Fixed half of a small brushless motor whose bell turns round the outside. Heights count from the mounting face, on the motor's axis.

- Mounting: three M1.6 x 5 screws come up through a 2 mm plate, on an 8 mm circle at 0, 120 and 240 degrees.
- Ball bearings, 4 mm outside: one from 0.4 to 2.4 mm, one from 9.4 to 10.6 mm. Their inner rings are 2.2 mm across.
- Lift of 1.1 N pulls the lower bearing upward; the rotor's weight rests on the upper one.
- Wound stator: 4.8 mm bore, core from 4.4 to 10.4 mm. Below the core its coils hang down to 3.5 mm, outside a 5.7 mm circle. Its three 1 mm leads leave at 180 degrees.
- The bell, 11 mm across and 10 mm inside at its lower edge, turns with that edge at 3.0 mm.
- Torque reaction: 7.7 mN m. Cooling air must reach the stator.
- 2,000 a year.

Both bearings and the stator must share one axis, so I turn the base from 6061-T6 bar with a tube rising from its middle, then mill the openings.

The tube is 4.76 mm outside, which leaves a thin bond line in the stator's bore. A collar stops the stator at 4.4 mm. The bearing seats are 4.02 mm, also for bonding; round the upper one the wall is 0.37 mm, and 0.34 mm at the undercut. Between them the bore narrows to 3.3 mm: its lower shoulder takes the lift, its upper one the rotor's weight. Each shoulder is undercut to clear the bearing's corner.

Below, three feet 3.8 mm wide stand under a thin rim, one round each thread. Torque loads a screw with only 7.7 / 4 / 3 = 0.64 N. The openings between the feet are 2.2 mm high, and a curved window above each lets air up and the leads out. The rim ends at 2.8 mm, 0.2 mm below the bell. The screws' tips reach 5 - 2 = 3.0 mm, but stand inside the bell's bore, 5 - 4.8 = 0.2 mm from it.

The part in CadQuery (millimetres):

```python
"""Motor base."""

import math
import cadquery as cq

CUTTER_CORNER = 0.9  # the least inside corner that the cutters leave
MOTOR_D = 11
FOOT_W, FOOT_H, BASE_H = 3.8, 2.2, 2.8
BASE_HUB_D = 6
BOLT_CIRCLE = 8
MOTOR_THREAD = 1.6
TUBE_D, TUBE_BORE, TUBE_TOP, COLLAR_D = 4.8, 3.3, 10.6, 5.5
BEARING_D = 4
UPPER_BEARING_W, LOWER_BEARING_W = 1.2, 2
SEAT_RELIEF = 0.03  # an undercut at each shoulder, which clears the bearing's corner
SHIM_T = 0.4
GROOVE_W = 0.5  # the narrowest blade
STATOR_Z = 4.4
GLUE_GAP = 0.02
EDGE = 0.15


def turned(profile):
    """A section of (radius, height) corners, revolved about Z."""
    return cq.Workplane("XZ").polyline(profile).close().revolve(360, (0, 0, 0), (0, 1, 0))


WINDOW_IN, WINDOW_OUT = BASE_HUB_D / 2, BASE_HUB_D / 2 + 2 * CUTTER_CORNER

upper_seat, lower_seat = TUBE_TOP - UPPER_BEARING_W, SHIM_T + LOWER_BEARING_W
seat, bore, tube = (BEARING_D + GLUE_GAP) / 2, TUBE_BORE / 2, TUBE_D / 2 - GLUE_GAP
base = turned([
    (seat + EDGE, 0), (MOTOR_D / 2, 0), (MOTOR_D / 2, BASE_H), (COLLAR_D / 2, BASE_H), (COLLAR_D / 2, STATOR_Z),
    (tube, STATOR_Z), (tube, TUBE_TOP - 0.1), (tube - 0.1, TUBE_TOP), (seat + 0.1, TUBE_TOP), (seat, TUBE_TOP - 0.1), (seat, upper_seat),
    (bore, upper_seat), (bore, lower_seat), (seat, lower_seat), (seat, EDGE)])
for z in (upper_seat, lower_seat - GROOVE_W):
    base = base.cut(cq.Workplane("XY", origin=(0, 0, z)).circle(seat + SEAT_RELIEF).extrude(GROOVE_W))

# Three side openings leave three feet under the rim
openings = cq.Workplane("XY").circle(MOTOR_D).circle(BASE_HUB_D / 2).extrude(FOOT_H)
foot = cq.Workplane("XY").center(MOTOR_D, 0).rect(2 * MOTOR_D, FOOT_W).extrude(FOOT_H)
for angle in (0, 120, 240):
    openings = openings.cut(foot.rotate((0, 0, 0), (0, 0, 1), angle))
openings = (
    openings.edges("|Z")
    .filter(lambda e: math.hypot(e.Center().x, e.Center().y) < BASE_HUB_D / 2 + 0.01)
    .fillet(CUTTER_CORNER)
)
base = base.cut(openings)

# Air and the leads pass through a window over each opening
middle = (WINDOW_IN + WINDOW_OUT) / 2
half = math.radians(60) - math.asin((FOOT_W / 2 + CUTTER_CORNER) / middle)
c, s = math.cos(half), math.sin(half)
window = (
    cq.Workplane("XY")
    .moveTo(WINDOW_IN * c, -WINDOW_IN * s)
    .threePointArc((WINDOW_IN, 0), (WINDOW_IN * c, WINDOW_IN * s))
    .tangentArcPoint((WINDOW_OUT * c, WINDOW_OUT * s), relative=False)
    .threePointArc((WINDOW_OUT, 0), (WINDOW_OUT * c, -WINDOW_OUT * s))
    .tangentArcPoint((WINDOW_IN * c, -WINDOW_IN * s), relative=False)
    .close()
    .extrude(BASE_H)
)
for centre in (60, 180, 300):
    base = base.cut(window.rotate((0, 0, 0), (0, 0, 1), centre))

base = base.cut(
    cq.Workplane("XY").polarArray(BOLT_CIRCLE / 2, 0, 360, 3).circle(MOTOR_THREAD / 2).extrude(BASE_H)
)

result = base
```
